- Carries the arms, neck and head of a 2.5 kg robot above its base.
- Datum: floor, middle of the body; y rearward, z up.
- Base: four seats at (±53, ±33), z = 8.4, screwed from below.
- Shoulders turn about (±51, 0). Each needs a seat for a 15 mm bush, 4 mm long, its flange resting at z = 103.
- Shoulder servos hang with their faces at z = 98; screws at (±34, ±5.5).
- Neck servo stands at z = 100.4; screws at (±5.5, 17); a 6 mm stub points down at the centre.
- Upper frame: four seats at (±19, -24) and (±19, 29), z = 110.
- Body shells clamp a lug at x = ±76, z = 88, between y = -15.2 and -13.
- A cable harness rises near (0, 27).
- Loads: 45 N upward at the neck; 70 N sideways at z = 123.
- 20,000 a year.

Everything meets at one level, so the frame is a table: a 2.4 mm deck with four long legs, moulded in one piece so that the shoulder axes and servo seats keep their distances. PA6-GF30 gives it stiffness.

The sideways pull decides the legs. Each takes 17.5 N over 90 mm, 1,570 N mm at the deck. The legs are tubes there, 13.4 mm outside and 9.3 inside (section modulus 180 mm³), so the stress is about 9 MPa. They are cored from above to an even 2 mm wall, because solid legs would sink and cool slowly.

Ribs 10 mm deep stiffen the deck between the legs. One cross rib runs out to x = ±80.5 and forms both shell lugs, whose holes need two slides.

The bush seats have crush ribs, which forgive the moulding's tolerance. The centre hole is 6.6 mm, so the neck servo can be aligned before its screws are tightened.

The part in CadQuery (millimetres):

```python
"""Lower frame."""

import math
import cadquery as cq

SWING_X = 51
SHOULDER_Z = 123
WALL = 2.4
DRAFT = 1
RIB_DRAFT = 0.6
LARGE = dict(pilot=2.3, boss=6.2, clear=3.3, grip=7.1)  # tapping screw 2.9 x 9.5, and x 13 through the body shells' lugs
M25_CLEAR = 2.9
SERVO_SIDE = 10
SERVO_FACE = 12
OUTPUT_END = 18
IDLER_D = 6
SERVO_HOLE_X = 17
SERVO_HOLE_Y = 5.5
SEAT_PLAY = 0.05
SWING_BUSH = (12.35, 15, 4, 18)
FLANGE, END_PLAY, PRESS = 0.7, 0.3, 0.08  # every flange is trapped between its seat and the part that turns
CRUSH_RIB = 1.2
CRUSH = 0.25
BALL_HALF = 19
SHELL_SCREWS = [(80, 24, -26), (76, 88, -13)]  # across, height, and the rear face of its lug
LUG = 2.2
LEGS, LEG_FOOT = [(-53, -33), (53, -33), (-53, 33), (53, 33)], 8.4
DECK_Z = SHOULDER_Z - BALL_HALF - OUTPUT_END + SERVO_FACE
DECK_TOP = DECK_Z + WALL
TOP_LEGS, TOP_FOOT = [(x, y) for x in (-19, 19) for y in (-24, 29)], 110
CENTRE = [(0, 0)]


def lean(high, draft=DRAFT):
    return abs(high) * math.tan(math.radians(draft))


def both(points):
    """The points and their mirror images across x = 0."""
    return [(s * x, *rest) for x, *rest in points for s in (1, -1)]


def pegs(points, d, root, tip, draft=DRAFT):
    """Round features along z: d across at the tip, drafted toward the root."""
    places = cq.Workplane("XY", origin=(0, 0, root)).pushPoints(points)
    if not draft:
        return places.circle(d / 2).extrude(tip - root)
    cone = cq.Solid.makeCone(
        d / 2 + lean(root - tip, draft),
        d / 2,
        abs(tip - root),
        cq.Vector(0, 0, 0),
        cq.Vector(0, 0, math.copysign(1, tip - root)),
    )
    return places.eachpoint(lambda loc: cone.moved(loc))


def rib(x0, x1, y0, y1, root, tip):
    """A rib along z: (x0, x1, y0, y1) at the tip, drafted toward the root."""
    more = 2 * lean(root - tip, RIB_DRAFT)
    long, wide = abs(x1 - x0), abs(y1 - y0)
    return (
        cq.Workplane("XY", origin=((x0 + x1) / 2, (y0 + y1) / 2, root))
        .rect(long + more, wide + more)
        .workplane(offset=tip - root)
        .rect(long, wide)
        .loft(ruled=True)
    )


def pocket(x0, x1, y0, y1, mouth, end, r):
    more = lean(mouth - end)
    long, wide = x1 - x0, y1 - y0
    wider = cq.Sketch().rect(long + 2 * more, wide + 2 * more).vertices().fillet(r + more).reset()
    narrower = cq.Sketch().rect(long, wide).vertices().fillet(r).reset()
    return (
        cq.Workplane("XY", origin=((x0 + x1) / 2, (y0 + y1) / 2, mouth))
        .placeSketch(wider, narrower.moved(cq.Location(cq.Vector(0, 0, end - mouth))))
        .loft(ruled=True)
    )


def bosses(points, screw, root, tip):
    return pegs(points, screw["boss"], root, tip, RIB_DRAFT)


def pilots(points, screw, tip, floor):
    """Cored toward the wall's level, as deep as a pin of that size stands; true to size halfway down the screw's grip."""
    deep = min(abs(floor - tip), 8.5 * screw["pilot"])
    d = screw["pilot"] - 2 * lean(deep - screw["grip"] / 2, RIB_DRAFT)
    return pegs(points, d, tip, tip + math.copysign(deep, floor - tip), RIB_DRAFT)


SWING_AXES = both([(SWING_X, 0)])
SWING_SCREWS = both([(SWING_X - SERVO_HOLE_X, s * SERVO_HOLE_Y) for s in (1, -1)])
PAN_SCREWS = both([(SERVO_HOLE_Y, SERVO_HOLE_X)])
LEG_BORE, LEG_TIP = 6.6, LEG_FOOT + 9

x, z, lug = SHELL_SCREWS[1]
(front_x, front_y), (rear_x, rear_y) = LEGS[1], LEGS[3]
collar = SHOULDER_Z - BALL_HALF - FLANGE - END_PLAY

# deck
half = [
    (front_x - 14, -27.5),
    (front_x - 5, front_y - 7.2),
    (front_x + 7.2, front_y - 7.2),
    (SWING_X + 13, -18),
    (rear_x + 7.2, rear_y + 7.2),
]
frame = (
    cq.Workplane("XY", origin=(0, 0, DECK_Z))
    .polyline(half + [(-u, v) for u, v in half[::-1]])
    .close()
    .extrude(WALL)
    .edges("|Z")
    .fillet(6.5)
)

# servo cradles and the lugs' rib
side = SERVO_SIDE + SEAT_PLAY + 0.1
for s in (1, -1):
    front, rear = s * front_x, s * (rear_x - 2)
    frame = frame.union(rib(front - 0.8, front + 0.8, front_y + 4, -side, DECK_Z + 1, DECK_Z - 10))
    frame = frame.union(rib(rear - 0.8, rear + 0.8, side, rear_y - 4, DECK_Z + 1, DECK_Z - 10))
frame = frame.union(rib(-rear_x + 4, rear_x - 4, rear_y - 0.8, rear_y + 0.8, DECK_Z + 1, DECK_Z - 10))
lug_y, lug_thick = lug - LUG / 2, LUG - 0.1
frame = frame.union(
    rib(-x - 4.5, x + 4.5, lug_y - lug_thick / 2, lug_y + lug_thick / 2, DECK_TOP, z - 4.5)
)

# legs, swing collars and their bores
frame = (
    frame.union(pegs(LEGS, LEG_BORE + 4, DECK_Z + 1, LEG_TIP))
    .union(bosses(LEGS, LARGE, LEG_TIP, LEG_FOOT))
    .union(pegs(SWING_AXES, SWING_BUSH[1] + 4, DECK_Z + 1, collar))
    .union(bosses(TOP_LEGS, LARGE, DECK_Z + 1, TOP_FOOT))
    .cut(pegs(LEGS, LEG_BORE, DECK_TOP, LEG_TIP + WALL))
    .cut(pilots(LEGS, LARGE, LEG_FOOT, LEG_TIP + 3))
    .cut(pilots(TOP_LEGS, LARGE, TOP_FOOT, DECK_Z + 1.6))
)

# ribbed seats for the swing bushes; the ribs begin behind the mouth
seat = SWING_BUSH[1] + PRESS
frame = frame.cut(pegs(SWING_AXES, seat - 0.02, collar, DECK_Z, 0))
for at in SWING_AXES:
    frame = frame.union(
        cq.Workplane("XY", origin=(*at, DECK_Z))
        .polarArray((seat - CRUSH + CRUSH_RIB) / 2, 30, 360, 6)
        .circle(CRUSH_RIB / 2)
        .extrude(collar - 0.5 - DECK_Z)
    )

# screw holes and openings
lug_holes = (
    cq.Workplane("XZ", origin=(0, lug + 3, z))
    .pushPoints([(x, 0), (-x, 0)])
    .circle(LARGE["clear"] / 2)
    .extrude(150)
)
frame = (
    frame.cut(pegs(SWING_SCREWS + PAN_SCREWS, M25_CLEAR, DECK_Z, DECK_TOP, 0))
    .cut(pegs(CENTRE, IDLER_D + 0.6, DECK_Z, DECK_TOP, 0))  # the pan servo is centred by its horn before its screws are tightened
    .cut(pocket(-9, 9, 24, 30.5, DECK_Z - 1, DECK_TOP + 1, 3))
    .cut(lug_holes)
)

result = frame
```
